- Job: connect a customer's stepper shaft to the plastic disc of an Oldham coupling. The customer fits the motor without reaching the coupling.
- Datum: the disc's face, on the shaft's axis.
- Disc: 19 mm across, with a groove 4.96 mm wide and 2.6 mm deep across its face. Without a motor, the hub must stay in the disc by itself.
- Shaft: 6.35 mm. Its length varies, and it may reach past the disc's face. The motor's face is 20.5 mm from the datum, on the hub's side. Inside the disc, 4.5 mm past the datum, stands the tenon of the coupling's other hub, which is bored only 5 mm.
- A bought steel clamp collar does the gripping: 8 mm bore, 16 mm outside, 8 mm wide. Its screw must end up 12.5 mm from the datum, where the key comes in.
- The motor's pilot recess begins at 18.5 mm; stay below it.
- Torque: 0.6 N m at most, reversing.
- Quantity: 300 a year.

The collar can only grip the shaft through something that gives, so the hub ends in a thin slit socket. It is 7.98 mm outside and 6.35 mm inside, a wall of 0.8 mm. Two crossed slits, 0.6 mm wide and 12 mm long, make four fingers and run 4 mm past the collar, so the fingers bend along their length.

A 10 mm shoulder stops the collar 8.5 mm from the disc, which puts its screw at 12.5 mm. The socket ends at 16.5 mm, 2 mm clear of the motor's recess. The bore runs right through, so the shaft may end in the hub or inside the disc. It must be at least 12 mm long from the motor's face to fill the collar's grip, and at most 24 mm: at 25 mm it strikes the other hub's tenon. The customer must be told this, and a longer shaft cut to 24 mm before the motor is fitted.

On the disc's side a tenon 5 mm wide and 2.5 mm high grips the groove by 0.04 mm and holds the hub in place.

I turn it in 303 stainless, which cuts freely and makes tougher fingers than aluminium. Bore, socket and shoulder come from one chucking. Passivating adds no thickness to the fits.

The model, in CadQuery:

```python
"""Motor hub. z = 0 lies on the coupling's disc; the slit socket takes the 6.35 mm shaft of a NEMA 23 motor, which passes right through."""

import cadquery as cq

FIT = 0.02  # taken off the diameter of a shaft that slides into an H7 bore
MOTOR_SHAFT = 6.35
COUPLING = 19
TENON_WIDTH = 5
TENON_HEIGHT = 2.5
MOTOR_HUB_FLANGE, SHOULDER, SHOULDER_LENGTH = 3.5, 10, 5  # the collar stops on the shoulder
SLIT_WIDTH, SLIT_LENGTH, HUB_CHAMFER = 0.6, 12, 0.3
COLLAR_BORE = 8
COLLAR_WIDTH = 8
COLLAR_SEAT = MOTOR_HUB_FLANGE + SHOULDER_LENGTH
SOCKET, SOCKET_END = COLLAR_BORE - FIT, COLLAR_SEAT + COLLAR_WIDTH


def tenon(height):
    """The ridge of an Oldham hub, along y, down from z = 0."""
    ridge = cq.Workplane("XY").rect(TENON_WIDTH, COUPLING).extrude(-height)
    return ridge.intersect(cq.Workplane("XY").circle(COUPLING / 2).extrude(-height))


hub = (
    cq.Workplane("XY")
    .circle(COUPLING / 2)
    .extrude(MOTOR_HUB_FLANGE)
    .faces(">Z")
    .edges()
    .chamfer(HUB_CHAMFER)
    .union(cq.Workplane("XY", origin=(0, 0, MOTOR_HUB_FLANGE)).circle(SHOULDER / 2).extrude(SHOULDER_LENGTH))
    .union(cq.Workplane("XY", origin=(0, 0, COLLAR_SEAT)).circle(SOCKET / 2).extrude(COLLAR_WIDTH))
    .union(tenon(TENON_HEIGHT))
    .faces(">Z")
    .workplane(origin=(0, 0, SOCKET_END))
    .hole(MOTOR_SHAFT)
    .faces(">Z")
    .edges()
    .chamfer(HUB_CHAMFER)
)

slit = cq.Workplane("XY", origin=(0, 0, SOCKET_END)).rect(COUPLING, SLIT_WIDTH).extrude(-SLIT_LENGTH)
hub = hub.cut(slit).cut(slit.rotate((0, 0, 0), (0, 0, 1), 90))

result = hub
```
